Over a conveyor, a small air press needs a fixed top that carries its cylinder and guides its moving plate. Taking the middle of the top face as datum, four 16 mm pillars with M6 threads stand at 190 x 370 mm, the cylinder above has a 12 mm rod and four M6 threads on a 32.5 mm square, and four press-in guide bushes, 20 mm outside, lie at 56 x 194 mm. The press pushes with 400 N, and its moving plate rises to 13 mm below the datum. A neighbouring cover begins 198 mm from the middle along the 370 mm direction. One goes into each of twelve machines a year.

The pressing force bends this part upward between four corner pillars, and 13 mm is all the height there is. A laser-cut 6061 plate, 214 x 394 x 9.53 mm, fits, ends 1 mm short of the neighbouring cover and leaves 3.5 mm over the moving plate.

- **Countersunk screws below:** an M6 cap head is 6 mm high and would hit the moving plate. The cylinder's screws therefore sit flush in the underside.
- **Bending:** taken as a beam of 370 mm, it bows 0.4 mm under 400 N, at 12.5 MPa beside the rod's hole. The cylinder follows that.
- **Bushes:** the same bending tilts them by about 0.0025 rad, or 0.09 mm over a 34.5 mm bush. With 0.1 mm of play that is just enough, and it only happens at full force, when the press stands still.
- **Bores:** the laser cuts the outline, and the four bush seats are reamed for a press fit.

The model, in CadQuery:

```python
"""Press table."""

import cadquery as cq

CLEARANCE = {3: 3.4, 4: 4.5, 5: 5.5, 6: 6.6, 8: 9}
COUNTERSINK = 2.24  # ISO 10642 head, in thread diameters
TIGHT = 0.02  # seats of bearings, bushes and pins, N7
PLATE = 9.53
TABLE = (214, 394)
PILLARS = (190, 370)
PRESS_RODS = (56, 194)
PRESS_BUSH = 20
COMPACT = {16: (29, 35, 18, 4, 8, 4.5, 4), 32: (47, 44, 32.5, 6, 12, 7, 8)}


table = (
    cq.Workplane("XY", origin=(0, 0, -PLATE))
    .box(*TABLE, PLATE, centered=(True, True, False))
    .edges("|Z")
    .fillet(4)
    .faces(">Z")
    .workplane(origin=(0, 0, 0))
    .hole(18)
    .faces(">Z")
    .workplane(origin=(0, 0, 0))
    .rarray(*PRESS_RODS, 2, 2)
    .hole(PRESS_BUSH - TIGHT)
    .faces(">Z")
    .workplane(origin=(0, 0, 0))
    .rarray(*PILLARS, 2, 2)
    .cskHole(CLEARANCE[6], COUNTERSINK * 6, 90)
    .faces("<Z")
    .workplane(origin=(0, 0, -PLATE))
    .rarray(COMPACT[32][2], COMPACT[32][2], 2, 2)
    .cskHole(CLEARANCE[6], COUNTERSINK * 6, 90)
)

result = table
```
